The swivel head of a robot's wrist needs a cover that opens it wide enough to take out the tool motor sideways. Datum: the point where the swivel axis (y) crosses the tool axis (x, positive to the tool).

The joint is a plane through x 90, y -114. Toward the back it slopes inward by 25°, reaching y -6 at x -141. Measured back along the slope from x 90, pairs of M5 threads, 12 deep, lie at 18 (z ±53), 80 (z ±62) and 154 (z ±63).

The motor is 80 mm square, centred on y -70, from x 84 to -66, and its plugs reach x -85. The head is about 164 wide at x -20 and 124 at x -135; carry its surface on. The whole head turns inside a crook, so stay within 165 mm of the swivel axis. Coolant mist, knocks, 400 a year.

A sloping joint makes this cover a deep wedge: thin at the front, and nearly the whole back of the head behind. With curved outsides and a hollow inside, that is a shape for a sand casting round one core. A356 keeps the weight down at the end of the arm.

The wall is about 8 mm. Along the front 100 mm of the motor an 86 mm square is kept free, so the front bosses and the front edge stand 3 mm clear of its sides; elsewhere the hollow is wider. The back corners stay within about 150 mm of the swivel axis, so the cover passes the crook.

The six screws are short M5s near the joint, each with about 5 mm of metal under its head. Toward the back the outer surface lies far above the joint, so the heads are reached through deep 11 mm counterbores, in bosses that stand inside the wall. Wells in the joint face hide the screws that hold the casting while that face is milled.

CAD program (CadQuery, mm):

```python
"""Head cover."""

import math
import cadquery as cq

STOCK = 3  # on every machined face of a casting
METRIC = {5: (0.8, 5.5, 8.5, 4, 11)}
MODULE = 1.25
PINION = 24
WHEEL = 88
CENTRES = MODULE * (PINION + WHEEL) / 2
HEAD_FRONT, A6_MOTOR_X, HEAD_WALL = 149, 84, 8
HEAD_ROWS = [(-141, 112, 0, 46, 3.4, 2.6), (-135, 123, 10, 62, 3.8, 2.8), (-119, 130, 17, 74, 4.2, 3), (-85, 133, 21, 80, 4.2, 3.4), (-20, 133, 22, 82, 4, 4.4), (35, 132, 24, 83, 3.6, 5),
             (65, 131, 44, 82, 3.4, 4), (90, 126, 65, 80, 3.2, 2.8), (120, 105, 73, 79, 2.6, 2.2), (HEAD_FRONT + STOCK, 79, 79, 79, 2, 2)]
HEAD_JOINT_AT, HEAD_JOINT_SLOPE = (90, -114), 25  # the cover's joint face
HEAD_RIDGE = [(-116, 2, 130), (-85, 5, 134), (-20, 5, 134), (35, 5, 133), (65, 5, 132), (84, 2, 127)]
HEAD_COVER_SCREWS = [(s, z) for s, half in ((-18, 53), (-80, 62), (-154, 63)) for z in (-half, half)]  # down the slope, across


def polar(r, degrees):
    return r * math.cos(math.radians(degrees)), r * math.sin(math.radians(degrees))


def section(x, y0, y1, z0, z1, upper, lower, mid):
    """An outline across X, widest at mid. upper, lower: 2 an ellipse, 3 full, 6 nearly square."""
    y, half, edges = (y0 + y1) / 2, (y1 - y0) / 2, []
    for high, power in ((z1 - mid, upper), (z0 - mid, lower)):
        turns = [k * math.pi / 400 for k in range(401)]
        rise = [abs(math.sin(t)) ** (2 / power) if 0 < k < 400 else 0 for k, t in enumerate(turns)]
        fine = [cq.Vector(x, y + half * math.copysign(abs(math.cos(t)) ** (2 / power), math.cos(t)), mid + high * r) for t, r in zip(turns, rise)]
        run = [0]
        for a, b in zip(fine, fine[1:]):
            run.append(run[-1] + (b - a).Length)
        points = [fine[0]]
        for k in range(1, 14):
            s = run[-1] * k / 14
            i = sum(r <= s for r in run) - 1
            points.append(fine[i] + (fine[i + 1] - fine[i]) * ((s - run[i]) / (run[i + 1] - run[i])))
        points.append(fine[-1])
        ways = [cq.Vector(0, 0, sign * high).normalized() * (run[-1] / 14) for sign in (1, -1)]
        edges.append(cq.Edge.makeSpline(points, tangents=ways, parameters=list(range(15)), scale=False))
    return cq.Wire.assembleEdges(edges)


def even(rows, count):
    """Rows at even steps, on curves that pass through the given ones and never overshoot them."""
    steps = [math.hypot(b[0] - a[0], max(abs(v - u) for u, v in zip(a[1:5], b[1:5]))) for a, b in zip(rows, rows[1:])]
    rates = [[(v - u) / h for u, v in zip(a, b)] for a, b, h in zip(rows, rows[1:], steps)]
    slopes = [rates[0], *([2 * p * q / (p + q) if p * q > 0 else 0 for p, q in zip(a, b)] for a, b in zip(rates, rates[1:])), rates[-1]]
    for i in range(count):
        s, k = i * sum(steps) / (count - 1), 0
        while k < len(steps) - 1 and s > steps[k]:
            s, k = s - steps[k], k + 1
        t, h = s / steps[k], steps[k]
        yield [(1 + 2 * t) * (1 - t) ** 2 * a + t * (1 - t) ** 2 * h * p + t * t * (3 - 2 * t) * b + t * t * (t - 1) * h * q for a, b, p, q in zip(rows[k], rows[k + 1], slopes[k], slopes[k + 1])]


OUTWARD = cq.Location(cq.Plane((0, 0, 0), (1, 0, 0), (0, -1, 0)))  # rows along x, their upper side toward -y


def skin(rows, count):
    """A smooth solid through rows (x, y0, y1, z0, z1, upper, lower, mid)."""
    return cq.Workplane(obj=cq.Solid.makeLoft([section(*row).moved(OUTWARD) for row in even(rows, count)]))


def head_rows(wall):
    return [(x + wall * (x < -100), wall - half, half - wall, wall - far, near - wall, a, b, max(0, near - far) / 3) for x, near, far, half, a, b in HEAD_ROWS]


HEAD_JOINT = cq.Plane((*HEAD_JOINT_AT, 0), (*polar(1, -HEAD_JOINT_SLOPE), 0), (*polar(1, -90 - HEAD_JOINT_SLOPE), 0))  # z out of the head
COVER_GRIP = 7  # from the well's full depth to the seat of the screw's head; the well's drill point leaves about 5 of it under the head
COVER_WELL = 5  # in a cover's joint face, round each hole: sinks the head of a screw that holds it while that face is milled

# the room inside, less a column for each screw
columns = (
    cq.Workplane(HEAD_JOINT)
    .workplane(offset=-22)
    .pushPoints([(s, z + math.copysign(20, z)) for s, z in HEAD_COVER_SCREWS])
    .rect(20, 60)
    .extrude(112)
    .edges(cq.selectors.ParallelDirSelector(HEAD_JOINT.zDir))
    .fillet(8)
)
room = (
    skin(head_rows(HEAD_WALL), 22)
    .intersect(cq.Workplane("XY").box(400, 400, 200).translate((A6_MOTOR_X - STOCK - 200, 0, 0)))
    .cut(columns)
)

# a low rib along the crown
ridge = skin([(x, -half, half, crest - 5, crest, 2, 2, crest - 2.5) for x, half, crest in HEAD_RIDGE], 12)

# clears A6's motor
motor = (
    cq.Workplane("YZ", origin=(A6_MOTOR_X - 100, -CENTRES, 0))
    .rect(86, 86)
    .extrude(101)
    .edges("|X")
    .fillet(6)
)

# each screw's hole: a well in the joint face, counterbored from outside
hole_r, well_r, head_r = METRIC[5][1] / 2, 13 / 2, METRIC[5][4] / 2
seat = COVER_GRIP + COVER_WELL
screw = (
    cq.Workplane("XZ")
    .polyline([
        (0, -1),
        (well_r, -1),
        (well_r, COVER_WELL),
        (hole_r, COVER_WELL + (well_r - hole_r) * math.tan(math.radians(180 - 118) / 2)),
        (hole_r, seat),
        (head_r, seat),
        (head_r, seat + 80),
        (0, seat + 80),
    ])
    .close()
    .revolve(360, (0, 0), (0, 1))
)
screws = (
    cq.Workplane(HEAD_JOINT)
    .pushPoints(HEAD_COVER_SCREWS)
    .eachpoint(lambda at: screw.val().moved(at), True)
)

result = (
    skin(head_rows(0), 24)
    .cut(room)
    .intersect(cq.Workplane(HEAD_JOINT).rect(800, 400).extrude(300))
    .union(ridge)
    .cut(motor)
    .cut(screws)
)
```
